- The blade of a block plane, bedded at 21° to the sole with its bevel up.
- Datum: the cutting edge; distances run up the underside.
- Width 41.3 mm, for common honing guides. The mouth is 44 mm wide.
- A 6 mm screw stands through the blade at 39.5 mm, and a 10.6 mm disc at 50 mm pushes it sideways to slew it 1.5°.
- A feed tooth from below, 1.2 mm thick, 2.5 mm wide and 1 mm high, works at about 77 mm and travels 4 mm.
- A clamp presses on top at 8 to 11 mm, and with a 15 mm foot at 69 mm, 300 N each.
- At least 15 mm must be usable by sharpening, on ordinary bench stones.
- It meets hardwood end grain with 150 N, in damp air.
- 20,000 a year.

O1 tool steel hardens to about 60 HRC and still sharpens on ordinary stones. The iron is blanked from strip, 2 mm thick and 110.5 mm long, with a round tail. The 25° bevel makes a cutting angle of 46° on this bed, and it is ground last.

One slot serves both screw and disc. It is 11 mm wide, so the disc has 0.4 mm of play and the 15 mm foot still spans it. It runs from 33 to 73.5 mm, so 18 mm can be ground away before its rear end meets the disc.

Eight cross grooves at 2.5 mm pitch let the tooth move on as the iron shortens. The pitch is less than the 4 mm travel, so there is always a groove in reach. They are 1.5 mm wide, 12 mm long so that the iron can slew over the tooth, and 1.2 mm deep, which leaves 0.8 mm of steel. They are milled while the steel is soft.

CAD program (FreeCAD, mm):

```python
"""Iron."""

from math import radians, tan
import FreeCAD as App
import Part
from FreeCAD import Vector

IRON_L, IRON_W, IRON_T, BEVEL = 110.5, 41.3, 2, 25
SLOT_FROM, SLOT_TO, SLOT_W = 33, 73.5, 11
GROOVES, GROOVE_PITCH, GROOVE_W, GROOVE_L, GROOVE_DEPTH = 8, 2.5, 1.5, 12, 1.2
ROCKER_S = 76
ROCKER_ARM = 10
ROCKER_POSE = 5
GROOVE_S = ROCKER_S + ROCKER_ARM * tan(radians(ROCKER_POSE))


def extrude_outline(curves, height):
    wire = Part.Wire([c.toShape() for c in curves])
    return Part.Face(wire).extrude(Vector(0, 0, height))


def slot(length, width, height):
    r = width / 2
    x = length / 2 - r
    return extrude_outline([
        Part.LineSegment(Vector(-x, -r, 0), Vector(x, -r, 0)),
        Part.Arc(Vector(x, -r, 0), Vector(x + r, 0, 0), Vector(x, r, 0)),
        Part.LineSegment(Vector(x, r, 0), Vector(-x, r, 0)),
        Part.Arc(Vector(-x, r, 0), Vector(-x - r, 0, 0), Vector(-x, -r, 0)),
    ], height)


def iron_blank():
    r = IRON_W / 2
    x = IRON_L - r
    plate = extrude_outline([
        Part.LineSegment(Vector(0, -r, 0), Vector(x, -r, 0)),
        Part.Arc(Vector(x, -r, 0), Vector(IRON_L, 0, 0), Vector(x, r, 0)),
        Part.LineSegment(Vector(x, r, 0), Vector(0, r, 0)),
        Part.LineSegment(Vector(0, r, 0), Vector(0, -r, 0)),
    ], IRON_T)
    opening = slot(SLOT_TO - SLOT_FROM, SLOT_W, IRON_T)
    return plate.cut(opening.translated(Vector((SLOT_FROM + SLOT_TO) / 2, 0, 0)))


bevel = Part.Face(Part.makePolygon([
    Vector(0, -IRON_W, 0),
    Vector(IRON_T / tan(radians(BEVEL)), -IRON_W, IRON_T),
    Vector(0, -IRON_W, IRON_T),
    Vector(0, -IRON_W, 0),
])).extrude(Vector(0, 2 * IRON_W, 0))

groove = slot(GROOVE_L, GROOVE_W, GROOVE_DEPTH).rotated(Vector(0, 0, 0), Vector(0, 0, 1), 90)
grooves = [groove.translated(Vector(GROOVE_S + k * GROOVE_PITCH, 0, 0)) for k in range(GROOVES)]

result = iron_blank().cut(bevel).cut(grooves)
Part.show(result)
```
